At each end of a dumbbell's handle a disc carries the removable weights and makes up part of the lightest setting. Datum: its inner face, on the axis; Y up.

- Handle: a collar 37.5 mm across bears on the inner face. A square stub, 20.04 mm with 3 mm corner radii, enters by 6.5 mm. An M10 button-head screw with a washer 28 mm across and 4 mm thick pulls the disc on from outside.
- Outer face, 10 to 12 mm from the datum: a dovetail rail is fixed by three M5 screws reaching 6.5 mm in, at (±13, 69) and (0, -47). Its two 6 mm pegs, 4 mm long, sit at (0, ±28). At the top it hooks over the rim at 80.2 mm radius.
- Load through the rail: 89 N and 6 N m; allow ten times.
- Mass: 1.5 to 1.9 kg.
- Lowered 2 mm too far out, it must slide past a parked weight 0.5 mm away.
- Quantity: 40,000 a year.

Mass and stiffness both point to a plain steel disc. At 160 mm across and 11 mm thick it weighs about 1.7 kg in S235, and its rim fits under the rail's hook with 0.2 mm to spare.

It is laser cut from 12 mm plate and turned all over, so both faces are true. The square is broached with 3 mm corners. A recess 29 mm wide and 4.2 mm deep sinks the washer and leaves 6.8 mm of square. The stub is 6.5 mm long, so the washer presses on the disc alone.

Two blind holes of 6.1 mm take the pegs, which carry the rail's shear: 890 N over two 6 mm pegs is 16 MPa. The M5 threads are 7.7 mm deep in holes of 8.9 mm, so the inner face stays unbroken. A 2 mm chamfer round the outer edge steers the disc past a parked weight. Powder coat covers all but the seats.

The model, in CadQuery:

```python
"""Head."""

import cadquery as cq

HEAD_D = 160
HEAD_T = 11
HEAD_CHAMFER = 1
STUB_W = 20
STUB_CORNER = 3
RECESS_D, RECESS_DEPTH, HEAD_LEAD = 29, 4.2, 2
SCREWS = [(0, 67), (0, 0), (0, -47)]
HEAD_SCREWS = [(-13, 69), (13, 69), SCREWS[-1]]
PEGS = [(0, 28), (0, -28)]
PEG_L = 4
PEG_HOLE = 6.1
SCREW_D = 5
TAP_DRILL, TAP_DEPTH, DRILL_DEPTH = 4.2, 7.7, 8.9

stub = (
    cq.Workplane("XY")
    .rect(STUB_W, STUB_W)
    .extrude(HEAD_T)
    .edges("|Z")
    .fillet(STUB_CORNER)
)

result = (
    cq.Workplane("XY")
    .circle(HEAD_D / 2)
    .extrude(HEAD_T)
    .faces("<Z")
    .edges()
    .chamfer(HEAD_CHAMFER)
    .faces(">Z")
    .edges()
    .chamfer(HEAD_LEAD)
    .cut(stub)
    .faces(">Z")
    .workplane(origin=(0, 0, HEAD_T))
    .hole(RECESS_D, RECESS_DEPTH)
    .pushPoints(HEAD_SCREWS)
    .cboreHole(TAP_DRILL, SCREW_D, TAP_DEPTH, DRILL_DEPTH)
    .pushPoints(PEGS)
    .hole(PEG_HOLE, PEG_L + 1)
)
```
